Two soft rubber lips guide air along the floor under a robot's dust bin. This part clamps them and backs the rear one, which wipes the floor.

Datum: the line through the three screws, and the rubber's lower face.
- Screws 2.2 x 9.5 mm at the middle and 88 mm to each side, driven from below.
- The rubber to be clamped is 188 mm long and reaches 2.5 mm behind the line.
- The wiping blade hangs down ahead of the line. Its rear face is 3 mm ahead at the root.
- The floor is 10 mm below the datum face. Keep at least 5 mm clear, screw heads included.
- The blade is dragged backward with about 2 N over its length.
- Dust and grit. 100,000 a year.

Screws alone would pinch the rubber at three points and let it gape between them. A stiff strip spreads the clamp, and moulded ABS gives the holes and rounded corners in one step.

It is 190 mm long, 1 mm past the rubber at each end, and 5.9 mm wide. The front edge stands 0.1 mm behind the blade, so the drag bends the blade against the strip and not about its screws. Between two screws the strip takes about 1 N over 88 mm. With 34 mm⁴ of stiffness in that direction it bows 0.1 mm.

At 2 mm thick it ends 8 mm above the floor, and the screw heads leave about 6 mm. The holes are 2.5 mm, free for the 2.2 mm screws. The sides lean 3 degrees so that the strip leaves the mould easily.

The model, in CadQuery:

```python
"""Lip strip, drawn in its place in the robot: the floor is at z = 0, the rubber's lower face at z = 10 and the line of the screws at y = 89; +y is backward."""

import cadquery as cq

SMALL = 2.2  # tapping screws
CLEAR = {SMALL: 2.5}
BELLY = 12
FLOOR_X = 95
LIP_T = 1.3
LIP_END = 92
LIP_SCREWS = ((0, 89), (88, 89), (-88, 89))
SLOT_Y = (82.5, 84.7)

lip_start = SLOT_Y[1] + LIP_T + 0.1
profile = cq.Sketch().rect(2 * FLOOR_X, LIP_END - lip_start).vertices().fillet(0.8)

# true to size at the top; the sides lean in by the draft on the way down
strip = (
    cq.Workplane("XY", origin=(0, (lip_start + LIP_END) / 2, BELLY - 2))
    .placeSketch(profile)
    .extrude(-2, taper=3)
    .faces(">Z")
    .workplane(origin=(0, 0, 0))
    .pushPoints(LIP_SCREWS)
    .hole(CLEAR[SMALL])
)

result = strip
```
